A rubber bellows seals each joint of a swimming robot, and we need the piece that clamps its cuff to the aluminium shell. Measure from the end face of the shell's neck. The neck is 73.4 mm across for 0.8 mm, then a groove 71.8 mm across runs to 4.7 mm. A step 77.6 mm across follows to 5.9 mm, where the 80 mm hull begins. The step and the hull each start with a 0.3 mm chamfer. The cuff is 76 mm outside. Its bead, 2.8 mm thick and 2.4 mm wide, lies in the groove from 1.1 to 3.5 mm. The first fold rises 0.3 mm in front of the neck.

The hull holds 10 kPa, which pulls the cuff with about 42 N, and it works in 1 m of fresh water. The clamp must come off for service and go back on. Keep within 82 mm across, and from 4.7 mm on within 80.5 mm, because the ends of the fins lie over the clamp there. 80 a year.

The clamp has to squeeze evenly all round, so I use a solid ring instead of a strap with a buckle that leaves a flat spot. It is turned from 6061 tube and anodised.

The bore over the cuff is 75.94 mm. Between it and the groove's floor the bead has 2.07 mm of room for its 2.8 mm, a squeeze of about a quarter.

Rubber alone would not keep the ring in place, so a skirt bored to 77.5 mm presses on the shell's step with 0.1 mm of interference. That strains the ring by 0.1/77.5, about 90 MPa at most, far below yield, so it can be prised off and used again. A cone 1.2 mm long joins the two bores and leads the ring over the cuff. The outside is 80 mm, flush with the hull, and the ring is 5.9 mm long, from the neck's end to the hull's shoulder.

The part in CadQuery (millimetres):

```python
"""Cuff band. A solid ring, pushed over the cuff and onto the shell's step, where it shuts the bead in its groove; prised off at the seam and slid onto the folds, it frees the cuff.
x runs from the joint's centre toward the hull; the end face of the shell's neck lies at x = 26.8."""

import cadquery as cq

HULL_R = 40
HULL_START = 31.5
NECK_R = 36.7
NECK_START = 26.8
RUBBER = 1.3
BAND_R, BAND_LEAD, BAND_GRIP = NECK_R + RUBBER, 1.2, 0.06
STEP_R, STEP_END, STEP_GRIP = 38.8, 32.7, 0.1  # the step of the shell that centres and holds the band

bore, skirt = BAND_R - BAND_GRIP / 2, STEP_R - STEP_GRIP / 2
band = (
    cq.Workplane("XY")
    .polyline([(NECK_START, bore + 0.5), (NECK_START + 0.5, bore), (HULL_START - BAND_LEAD, bore), (HULL_START, skirt), (STEP_END, skirt),
               (STEP_END, HULL_R), (NECK_START + 0.5, HULL_R), (NECK_START, HULL_R - 0.5)])
    .close()
    .revolve(360, (0, 0, 0), (1, 0, 0))
)

result = band
```
